Datum for this robot forearm: wrist centre; x forward, y left, z up; mm. It carries the wrist and its two motors.

- Rear flange: face x −443, Ø80 spigot 3 high, eight M5 threads on Ø112.
- Wrist: at most 72 wide; sweeps 57 behind its axis near straight; bends ±135° about y.
- Right pivot bearing: Ø58 × 7, y −46 to −39.
- Left reducer: Ø74 flange on a face at y 51, Ø60 body, eight M3 on Ø67.
- Motors, 40 square, 100 long, crosswise: x −159 from y 56, x −204 from y −46. Plates 43 × 82 × 4, M4 on 24 × 68.
- Belts run outside the plates, under covers at y −54 and 64. M4 right: (−222, ±50.5), (−90, ±49.5), (17, ±35); left: (−222, ±50.5), (−112, ±50.5), (−10, ±43.5), (43, 0).
- Four motor cables enter from the rear. An M5 screw through the left wall at (−216, 34) holds their tie.
- Zero plate, 32 × 14, marks the bend's zero: faces forward at the right front, two M3 at x 45, y −46, z ±9.
- Crash: 1.3 kN m at the flange.
- 300 a year; splashes.

A fork that holds the wrist on both sides lets each cheek carry one drive. Its gap is 77 mm, 2.5 mm clear of the wrist on either side. Its root lies 66 mm behind the axis and opens toward top and bottom, where the bent wrist swings back.

The casting is A356, poured in sand round one core, with 5.5 mm walls. At the rear it is a tube about 89 mm across. The crash bends this by 1.3 kN m / 28,400 mm³ = 46 MPa, well within the alloy.

Further forward it widens into a box. Pockets 8 mm deep in both sides leave floors 102 mm apart, just enough for the 100 mm motors, which lie side by side with 5 mm between them. One window through both floors lets them in. Both sides are milled flat for the covers, and the bearing and reducer seats are bored from these sides.

The part in CadQuery (millimetres):

```python
"""Forearm."""

import math
import cadquery as cq

FOREARM_LENGTH = 650
DRAFT = 1.5  # degrees, on the sand castings
LEAD_IN = 0.5
PITCH = {3: 0.5, 4: 0.7}
CLEAR = {5: 5.5}
COLLAR_SEAM = 190
FOREARM_ROWS = [(-440, -44.5, 44.5, 44, 42, 42), (-330, -44.5, 44.5, 44, 42, 42), (-290, -47, 46, 47, 39, 42), (-250, -56, 60, 58, 9, 18), (-232, -57, 67, 61, 6, 7),
                (-185, -57, 67, 65, 6, 6), (-110, -57, 67, 61, 6, 6), (-2, -57, 67, 48.5, 6, 6)]
FOREARM_WALL, NOSE_R, NEAR_FACE, FAR_FACE, FORK_HALF = 5.5, 48, -54, 64, 38.5
FORK_ROOT = [(-126, 70), (-66, 0)]
ROLL_FLANGE_T, FOREARM_FLANGE_R, FOREARM_FLANGE_T, FOREARM_PILOT = 16, 64.5, 8, 80
FOREARM_START = COLLAR_SEAM + 1 + ROLL_FLANGE_T - FOREARM_LENGTH
BELT_POCKET, POCKET_REAR, POCKET_HALF, POCKET_KNEE = 8, -231, 43, -120
MOTOR_WINDOW = (-228, -135, 27)
COVER_WAIST = -90
ZERO_HOLES = 18
STOCK = 6  # how much metal may stand above a milled face

BEND_SEAT = 51
BEND_BODY = 60
BEND_FLANGE = 74
BEND_BOLTS = 67
PIVOT_BEARING = (45, 58, 7)
BELT_PITCH = 3
PULLEY_TEETH = 24  # of both pulleys of each belt
PLATE_SLOTS = (24, 68)
BEND_MOTOR_X, TWIST_MOTOR_X = (-(teeth - PULLEY_TEETH) * BELT_PITCH / 2 for teeth in (130, 160))


def polar(radius, angle):
    return radius * math.cos(math.radians(angle)), radius * math.sin(math.radians(angle))


def ring_of(circle, count, start=0):
    """Points on a bolt circle of that diameter."""
    return [polar(circle / 2, start + 360 * k / count) for k in range(count)]


def grid_of(across, along, centre=(0, 0)):
    """The corners of a rectangle."""
    return [(centre[0] + u, centre[1] + v) for u in (-across / 2, across / 2) for v in (-along / 2, along / 2)]


def mirrored(points):
    return [(u, side * v) for u, v in points for side in ((1, -1) if v else (1,))]


def lean(height):
    return height * math.tan(math.radians(DRAFT))


def side_plane(y=0, x=0):
    """Workplane with the robot's X and Z as its axes; it looks toward -Y."""
    return cq.Workplane("XZ", origin=(x, y, 0))


def cross_plane(x, y=0):
    """Workplane with the robot's Y and Z as its axes; it looks toward +X."""
    return cq.Workplane("YZ", origin=(x, y, 0))


def rounded_outline(plane, corners):
    """A closed outline through corners (u, v, radius), the first of them sharp."""
    points = [cq.Vector(u, v) for u, v, _ in corners]
    outline = plane.moveTo(points[0].x, points[0].y)
    for i in range(1, len(corners)):
        point, radius = points[i], corners[i][2]
        if not radius:
            outline = outline.lineTo(point.x, point.y)
            continue
        back = (points[i - 1] - point).normalized()
        ahead = (points[(i + 1) % len(points)] - point).normalized()
        half = back.getAngle(ahead) / 2
        reach = radius / math.tan(half)
        start, end = point + back * reach, point + ahead * reach
        middle = point + (back + ahead).normalized() * (radius / math.sin(half) - radius)
        outline = outline.lineTo(start.x, start.y).threePointArc((middle.x, middle.y), (end.x, end.y))
    return outline.close()


def even(rows, count):
    """Rows at even steps along X, on curves that pass through the given ones and never overshoot them."""
    rates = [[(v - u) / (b[0] - a[0]) for u, v in zip(a, b)] for a, b in zip(rows, rows[1:])]
    slopes = [rates[0], *([2 * p * q / (p + q) if p * q > 0 else 0 for p, q in zip(a, b)] for a, b in zip(rates, rates[1:])), rates[-1]]
    for i in range(count):
        x = rows[0][0] + (rows[-1][0] - rows[0][0]) * i / (count - 1)
        k = max(j for j in range(len(rows) - 1) if rows[j][0] <= x)
        h = rows[k + 1][0] - rows[k][0]
        t = (x - rows[k][0]) / h
        yield [(1 + 2 * t) * (1 - t) ** 2 * a + t * (1 - t) ** 2 * h * p + t * t * (3 - 2 * t) * b + t * t * (t - 1) * h * q
               for a, b, p, q in zip(rows[k], rows[k + 1], slopes[k], slopes[k + 1])]


def lofted(rows, count, wall=0):
    """A smooth body along X through rounded sections that lean in from the parting, or the room inside its wall."""
    sections = []
    for x, start, end, half, r0, r1 in even(rows, count):
        start, end, half, r0, r1 = start + wall, end - wall, half - wall, max(r0 - wall, 4), max(r1 - wall, 4)
        a, b = start + lean(half), end - lean(half)
        outline = rounded_outline(cross_plane(x), [(start, 0, 0), (a, -half, r0), (b, -half, r1), (end, 0, 0), (b, half, r1), (a, half, r0)])
        sections.append(outline.val())
    return cq.Workplane(obj=cq.Solid.makeLoft(sections))


def drilled(plane, points, d, depth):
    """Holes from the plane; a negative depth goes against its normal."""
    return plane.pushPoints(points).circle(d / 2).extrude(depth)


def tapped(plane, points, d, depth):
    """Blind threads; depth: of full thread."""
    core = round((d - PITCH[d]) * 20) / 20
    return drilled(drilled(plane, points, d, depth), points, core, depth + math.copysign(2.5 * PITCH[d], depth))


NEAR_FLOOR, FAR_FLOOR = NEAR_FACE + BELT_POCKET, FAR_FACE - BELT_POCKET
COLLAR_SEAT_R = 50  # the screws' heads bear outside this radius
ROLL_PILOT_H = 3
NEAR_POCKET_R, FAR_POCKET_R = PIVOT_BEARING[1] / 2 + 2.5, BEND_FLANGE / 2 + 1


def fork_gap():
    """What the wrist swings in; it opens toward the top and the bottom."""
    (rear, high), (root, _) = FORK_ROOT
    sections = []
    for z, x, radius in ((0, root, 5), (high, rear, 14)):
        half = FORK_HALF + lean(z)
        outline = rounded_outline(cq.Workplane("XY", origin=(0, 0, z)), [(80, -half, 0), (80, half, 0), (x, half, radius), (x, -half, radius)])
        sections.append(outline.val())
    return cq.Workplane(obj=cq.Solid.makeLoft(sections, True)).mirror("XY", union=True)


def forearm_outside():
    """As cast: both sides still carry their stock."""
    near, far, face = FOREARM_ROWS[-1][1], FOREARM_ROWS[-1][2], FOREARM_START + FOREARM_FLANGE_T
    drafted = (
        cross_plane(0)
        .polyline([(near, 0), (near + lean(60), -60), (far - lean(60), -60), (far, 0), (far - lean(60), 60), (near + lean(60), 60)])
        .close()
        .extrude(60, both=True)
    )
    nose = side_plane(near).circle(NOSE_R).extrude(near - far).intersect(drafted)
    flange = (
        cq.Workplane("XY")
        .polyline([(FOREARM_START, 0), (FOREARM_START, FOREARM_FLANGE_R), (face, FOREARM_FLANGE_R), (face, COLLAR_SEAT_R),
                   (face + 2.5, COLLAR_SEAT_R), (face + 9, 42), (face + 9, 0)])
        .close()
        .revolve(360, (0, 0, 0), (1, 0, 0))
    )
    return lofted(FOREARM_ROWS, 30).union(nose).cut(fork_gap()).union(flange)


def belt_pocket(face, end, depth):
    """The pocket in a side of the forearm, for motor plate and belt; end: its radius round the axis that the wrist bends about."""
    return (
        side_plane(face)
        .moveTo(0, end)
        .lineTo(POCKET_KNEE, POCKET_HALF)
        .lineTo(POCKET_REAR, POCKET_HALF)
        .lineTo(POCKET_REAR, -POCKET_HALF)
        .lineTo(POCKET_KNEE, -POCKET_HALF)
        .lineTo(0, -end)
        .threePointArc((end, 0), (0, end))
        .close()
        .extrude(depth)
        .edges("|Y")
        .edges("<X")
        .fillet(6)
    )


def forearm_room():
    (rear, high), (root, _) = FORK_ROOT
    # side walls under the motor plates and the cover screws
    near, far = NEAR_FLOOR + BELT_POCKET, FAR_FLOOR - BELT_POCKET
    between_walls = (
        cq.Workplane("XY", origin=(0, 0, -80))
        .polyline([(-450, -60), (-290, -60), (-250, near), (0, near), (0, far), (-250, far), (-290, 60), (-450, 60)])
        .close()
        .extrude(160)
    )
    behind_fork = rounded_outline(
        side_plane(80), [(-460, -high, 0), (rear - 9, -high, 0), (root - 9, 0, 12), (rear - 9, high, 0), (-460, high, 0)]
    ).extrude(160)
    mouth = cross_plane(FOREARM_START - 1).circle(FOREARM_PILOT / 2 - 3).extrude(8)
    window = (
        side_plane(FAR_FLOOR + 1, (MOTOR_WINDOW[0] + MOTOR_WINDOW[1]) / 2)
        .rect(MOTOR_WINDOW[1] - MOTOR_WINDOW[0], 2 * MOTOR_WINDOW[2])
        .extrude(FAR_FLOOR - NEAR_FLOOR + 2)
        .edges("|Y")
        .fillet(5)
    )
    return lofted(FOREARM_ROWS, 30, FOREARM_WALL).intersect(between_walls).intersect(behind_fork).union(mouth).union(window)


forearm = forearm_outside()
for face, way, end in ((NEAR_FACE, -1, NEAR_POCKET_R), (FAR_FACE, 1, FAR_POCKET_R)):
    forearm = forearm.cut(side_plane(face, -110).rect(340, 150).extrude(-way * STOCK))
    forearm = forearm.cut(belt_pocket(face, end, way * BELT_POCKET))
forearm = forearm.cut(forearm_room())

# stepped bores, with a lead-in where they are H7
pilot_r, pilot_floor = FOREARM_PILOT / 2, FOREARM_START + ROLL_PILOT_H + 1
forearm_seat = (
    cq.Workplane("XY")
    .polyline([(FOREARM_START, 0), (FOREARM_START, pilot_r + LEAD_IN), (FOREARM_START + LEAD_IN, pilot_r), (pilot_floor, pilot_r), (pilot_floor, 0)])
    .close()
    .revolve(360, (0, 0, 0), (1, 0, 0))
)
pivot_r = PIVOT_BEARING[1] / 2
pivot_seat = (
    cq.Workplane("XY")
    .polyline([(0, NEAR_FLOOR), (pivot_r + LEAD_IN, NEAR_FLOOR), (pivot_r, NEAR_FLOOR + LEAD_IN), (pivot_r, 2 - FORK_HALF), (0, 2 - FORK_HALF)])
    .close()
    .revolve(360, (0, 0, 0), (0, 1, 0))
)
flange_r, body_r = (BEND_FLANGE + 1) / 2, BEND_BODY / 2
bend_bore = (
    cq.Workplane("XY")
    .polyline([(0, FAR_FLOOR), (flange_r, FAR_FLOOR), (flange_r, BEND_SEAT), (body_r + LEAD_IN, BEND_SEAT),
               (body_r, BEND_SEAT - LEAD_IN), (body_r, FORK_HALF - 2), (0, FORK_HALF - 2)])
    .close()
    .revolve(360, (0, 0, 0), (0, 1, 0))
)
zero_x, zero_y = NOSE_R - 3, (NEAR_FACE - FORK_HALF) / 2
nose_zero_flat = cross_plane(zero_x, zero_y).rect(32, 50).extrude(STOCK)
forearm = forearm.cut(forearm_seat).cut(pivot_seat).cut(bend_bore).cut(nose_zero_flat)

for holes in (
    drilled(cross_plane(FOREARM_START), ring_of(112, 8, 22.5), CLEAR[5], FOREARM_FLANGE_T + 1),
    tapped(side_plane(BEND_SEAT), ring_of(BEND_BOLTS, 8, 22.5), 3, 10),
    # the motor plates' threads go through
    drilled(side_plane(NEAR_FLOOR), grid_of(*PLATE_SLOTS, (TWIST_MOTOR_X, 0)), 4, -BELT_POCKET - 1),
    drilled(side_plane(FAR_FLOOR), grid_of(*PLATE_SLOTS, (BEND_MOTOR_X, 0)), 4, BELT_POCKET + 1),
    # covers
    tapped(side_plane(NEAR_FACE), mirrored([(-222, 50.5), (COVER_WAIST, 49.5), (17, 35)]), 4, -9),
    tapped(side_plane(FAR_FACE), mirrored([(-222, 50.5), (-112, 50.5), (-10, 43.5), (43, 0)]), 4, 9),
    # cable tie
    drilled(side_plane(FAR_FLOOR), [(-216, 34)], CLEAR[5], BELT_POCKET + 1),
    # the two threads of the zero plate
    tapped(cross_plane(zero_x), mirrored([(zero_y, ZERO_HOLES / 2)]), 3, -6),
):
    forearm = forearm.cut(holes)

result = forearm
```
